Top plate of a twin-wheel caster fork on a 5 t cart.

- Datum: the vertical swivel axis; the wheels trail 110 behind it.
- Below: two legs of 20 mm plate, welded on, inner faces 190 apart. Their tops run from 7 to 155 behind the axis.
- Above: a turned race plate, 280 across, which must lie flat and square to the swivel axis.
- Through the middle: a kingpin of 59.98 mm, which centres race plate and fork. One M16 bolt clamps the three together.
- Load: 24 kN upward at the wheels' axle.
- Room: it turns freely between two walls, each 210 from the axis.
- 240 a year.

Welding the legs will warp any plate, so the seat has to be cut afterwards. I start with 25 mm S355, laser-cut with its middle hole under size. Once the legs are on, a circle of 286 is faced 2 mm deep and the hole bored to 60.02, in one set-up, so seat and bore are square to each other. Four 6.6 mm holes outside that circle hold the fork on the mill.

The remaining 23 mm is ample. If the crown alone took 24 kN at 110 mm, the section through the kingpin's hole, 190 mm wide, would see 158 MPa. A 15 mm plate, faced to 13, would see almost 500.

The width of 250 leaves 10 mm outside each leg for the weld, and the rear edge at 170 leaves 15 behind them. The front ends at 140, level with the race plate. With corners of 15 mm, the farthest point sweeps 205 and clears the walls by 5.

The model, in FreeCAD:

```python
"""Fork crown. The race plate's seat is faced and the kingpin's hole bored once the legs are welded on."""

import FreeCAD as App
import Part
from FreeCAD import Vector

SLIP = 0.02
CROWN_T = 25
CROWN_FLOOR, CROWN_SEAT_D, CROWN_CLAMPS = 23, 286, [(x, y) for u, y in ((106, -122), (70, 152)) for x in (-u, u)]
CROWN_W = 250
CROWN_FRONT = -140
CROWN_BACK = 170
KINGPIN_PILOT = 60
CLEAR = {3: 3.2, 5: 5.5, 6: 6.6, 8: 9, 10: 11, 12: 13.5, 16: 18}  # ISO 273, but for M16, which has 18 instead of 17.5


crown = Part.makeBox(CROWN_W, CROWN_BACK - CROWN_FRONT, CROWN_T, Vector(-CROWN_W / 2, CROWN_FRONT, 0))
corners = [e for e in crown.Edges if abs(e.CenterOfMass.z - CROWN_T / 2) < 1e-6]
crown = crown.makeFillet(15, corners)

crown = crown.cut(Part.makeCylinder((KINGPIN_PILOT + SLIP) / 2, CROWN_T))
for x, y in CROWN_CLAMPS:
    crown = crown.cut(Part.makeCylinder(CLEAR[6] / 2, CROWN_T, Vector(x, y, 0)))  # they hold the fork on the mill

crown = crown.cut(Part.makeCylinder(CROWN_SEAT_D / 2, CROWN_T, Vector(0, 0, CROWN_FLOOR)))

result = crown
Part.show(result)
```
